A handwheel shaft of 11.91 diameter runs through a bronze bush in an aluminium bracket. On one side of the bracket a gear keeps the shaft from being pulled out. Design the piece on the other side that keeps it from being pushed in.

The bush has a 12 bore and is 16 across, and its end is flush with the bracket's face. The shaft is plain and round here, without a flat or shoulder. Leave about 0.1 of end play. Someone leaning on the handwheel may push with 100 N. The piece turns with the shaft, by hand only, and must be adjustable at assembly, when the play is set. Make 150 a year.

The end play is set at assembly, so I choose a collar with a set screw rather than a pinned one. It is turned from free-cutting steel, reamed to 12 and blackened.

The bush is flush with soft aluminium, and a plain collar would rub on both. A nose 15.5 across and 1 long therefore touches only the 16 mm bronze face and keeps the rest off the bracket.

Behind the nose the body is 24 across and 10 long. The M5 thread sits in the middle of that length, 6 from the nose's face. With a 24 body the wall is 6 thick, so an M5 x 6 screw ends flush and nothing catches a sleeve or wire. On a plain steel shaft it holds well over the 100 N.

CAD program (OpenSCAD, mm):

```openscad
// Collar.

$fn = 96;

SHAFT_D = 12;
COLLAR_H = 11;
COLLAR_D = 24;
STEP_D = 15.5;
STEP_H = 1;
CHAMFER = 0.3;
SCREW_D = 5;
SCREW_Z = 6;
eps = 0.01;

// a stepped round along z: both ends are chamfered
module collar() {
    difference() {
        rotate_extrude()
            polygon([
                [0, 0],
                [STEP_D / 2 - CHAMFER, 0],
                [STEP_D / 2, CHAMFER],
                [STEP_D / 2, STEP_H],
                [COLLAR_D / 2, STEP_H],
                [COLLAR_D / 2, COLLAR_H - CHAMFER],
                [COLLAR_D / 2 - CHAMFER, COLLAR_H],
                [0, COLLAR_H]
            ]);
        translate([0, 0, -eps])
            cylinder(d = SHAFT_D, h = COLLAR_H + 2 * eps);
    }
}

// radial screw hole, on the +x side only
module screw_hole() {
    translate([0, 0, SCREW_Z])
        rotate([0, 90, 0])
            cylinder(d = SCREW_D, h = 15);
}

difference() {
    collar();
    screw_hole();
}
```
